A drone's two folding propeller blades swing on upright M5 bolts, screwed into the hub below, 30 mm to each side of the motor axis, and this piece holds the bolts' upper ends. It lies on the hub's middle block, 30 mm along the blades by 34 mm across, which has M4 screws at (±11, ±11) mm. It also lies on two spacer bushes of the same height round the bolts, and must cover the 20 mm washers on the blades' eyes. At full speed each blade pulls outward with 2.7 kN, half of it on this piece. It works in spray; 2,000 are wanted a year.

Block and bushes end at one height, so the piece can be a flat plate, laser cut from 6061-T6, tumbled and anodised. Milling would add nothing.

The two blades pull against each other through the plate. It is 4 mm thick and 34 mm wide in the middle, where a 16 mm hole leaves the weakest section: 1,350 N / (18 x 4) = 19 MPa. At a bolt the pressure on the hole's edge is 1,350 / (5 x 4) = 68 MPa. Both are far below the 275 MPa yield.

The ends reach 13 mm past the bolts and are rounded, which covers the 10 mm radius of the washers. From the block the sides taper toward the tips, so that little mass lies far out. Screw holes are 4.5 mm and bolt holes 5.5 mm, since the bolts are threaded into the hub below and the plate must not fight them for position.

The part in CadQuery (millimetres):

```python
"""Hub cap."""

import cadquery as cq

CLEAR = {3: 3.4, 4: 4.5, 5: 5.5}  # clearance holes
SHAFT_HEAD = (16, 3)
HUB_BLOCK = (30, 34)
HUB_CAP_T = 4
HUB_SCREW = 11
HUB_END_R = 13
PIVOT_X = 30


def corners(x, y):
    return [(x, y), (-x, y), (-x, -y), (x, -y)]


HUB_SCREWS = corners(HUB_SCREW, HUB_SCREW)


def hub_outline():
    x, y = HUB_BLOCK[0] / 2, HUB_BLOCK[1] / 2
    tip = PIVOT_X + HUB_END_R
    return [(x, y), (-x, y), (-tip, HUB_END_R - 0.5), (-tip, 0.5 - HUB_END_R), (-x, -y), (x, -y), (tip, 0.5 - HUB_END_R), (tip, HUB_END_R - 0.5)]


cap = (
    cq.Workplane("XY")
    .polyline(hub_outline())
    .close()
    .extrude(HUB_CAP_T)
    .edges("|Z")
    .edges("<X or >X")
    .fillet(12)
    .faces(">Z")
    .workplane(origin=(0, 0, 0))
    .hole(SHAFT_HEAD[0])
    .pushPoints(HUB_SCREWS)
    .hole(CLEAR[4])
    .pushPoints([(PIVOT_X, 0), (-PIVOT_X, 0)])
    .hole(CLEAR[5])
)

result = cap
```
